Design the insulation between coil and core for our flat linear motor. There are eight cores in a machine, so 1600 pieces a year.

The core is a stack of steel laminations. Its web, 40 mm wide and 6 mm high, joins two upright poles that stand 12.19 mm apart. Take the web's centre as datum. The poles reach 8.7 mm up and 10 mm down, and are as wide as the web. The core is one piece, so nothing closed can be slipped over the web.

The copper goes round the web between the poles. It needs 11 mm of length and 4 mm of thickness on every side. It carries 1.7 A from a 36 V supply and must touch neither the poles nor the laminations' sharp edges.

The wound core goes into an earthed aluminium pocket, 52 mm wide, with its roof at +9 mm. A flat lead 1.2 mm thick crosses over the coil under that roof. Resin then fills what is left.

The poles are taller than the web, so a closed bobbin cannot get past them. The former is therefore made in place, of aramid paper bonded to the core: the cheeks go in first, and the sleeve is then wrapped round the web between them. Paper is also thin enough for the little room that the copper leaves.

- **Sleeve:** 0.5 mm thick round the 40 x 6 mm web, which is ample for 36 V. It covers the edges of the laminations, where the wire bends hardest.
- **Cheeks:** the copper takes 11 of the 12.19 mm between the poles, which leaves (12.19 - 11) / 2 = 0.6 mm for each cheek. That is two layers of 0.25 mm paper and their glue. Each layer is cut in two halves, as a closed one would not pass the poles. One layer's halves go in from above and below, the other's from the two sides, so that no joint runs through.
- **Cheek width:** 51.6 mm, in a pocket of 52. The coil is 40 + 2 x 4.5 = 49 mm wide, so the cheeks stand 1.3 mm beyond it at each side and keep the wire off the earthed wall.
- **Cheek height:** from -7.5 to +7.5 mm, flush with the copper, which ends at 3 + 0.5 + 4 = 7.5 mm. Under the roof the flat lead has 9 - 7.5 - 1.2 = 0.3 mm of play. This is what sets the sleeve's thickness: with 0.8 mm the copper would end at 7.8 mm and leave 1.2 mm, just the lead's own thickness, and a coil wound 0.1 mm too thick would squeeze the lead against the earthed roof.

CAD program (build123d, mm):

```python
"""Coil former."""

from functools import cache
from build123d import *

UP = (0, 0, 1)
RIGHT = (1, 0, 0)
FRONT = (0, 1, 0)
CUT = Mode.SUBTRACT
BOTH = (-1, 1)


def around(half, middle=0):
    return middle - half, middle + half


TOOTH = 1.016  # pitch of the motor's teeth, by which the poles are laid out
POLE = 8.5 * TOOTH
POLE_SPACING = 20.5 * TOOTH
CORE_STACK = 40
CORE_WEB = (7, 13)
COIL = (11, 4)
FORMER_WALL = 0.5  # leaves the flat lead 0.3 of play under the pocket's roof
FORMER_LENGTH = POLE_SPACING - POLE
FORMER_RIM = 1.3
COIL_TOP = CORE_WEB[1] + FORMER_WALL + COIL[1]


def rect(us, vs, radius=0):
    with BuildSketch(mode=Mode.PRIVATE) as sketch:
        with Locations((sum(us) / 2, sum(vs) / 2)):
            width, height = abs(us[1] - us[0]), abs(vs[1] - vs[0])
            RectangleRounded(width, height, radius) if radius else Rectangle(width, height)
    return sketch.sketch


def pad(sketch, span, axis="z", mode=Mode.ADD):
    """Extrudes a sketch between two stations of an axis. The sketch lies in x y, in x z or in y z."""
    plane, way = {"x": (Plane.YZ, RIGHT), "y": (Plane.XZ, FRONT), "z": (Plane.XY, UP)}[axis]
    start = Pos(Vector(way) * min(span)) * plane.location * sketch
    add(extrude(start, max(span) - min(span), dir=way, mode=Mode.PRIVATE), mode=mode)


def pocket(sketch, span, axis="z"):
    pad(sketch, span, axis, CUT)


def round_web(build):
    """The section of a core's web with a layer so thick all round it."""
    return rect(around(CORE_STACK / 2 + build), (CORE_WEB[0] - build, CORE_WEB[1] + build), build)


@cache
def make_coil_former():
    """Aramid paper, bonded round the web: it keeps the wire off the laminations' edges and off the poles.
    The web's centre lies at z = 10."""
    half, build = COIL[0] / 2, FORMER_WALL + COIL[1]
    cheek = rect(around(CORE_STACK / 2 + build + FORMER_RIM), (CORE_WEB[0] - build, COIL_TOP), 2)
    with BuildPart() as former:
        pad(round_web(FORMER_WALL), around(half), "x")
        for i in BOTH:
            pad(cheek, (i * half, i * FORMER_LENGTH / 2), "x")
        pocket(round_web(0), around(FORMER_LENGTH / 2), "x")
    return former.part


result = make_coil_former()
```
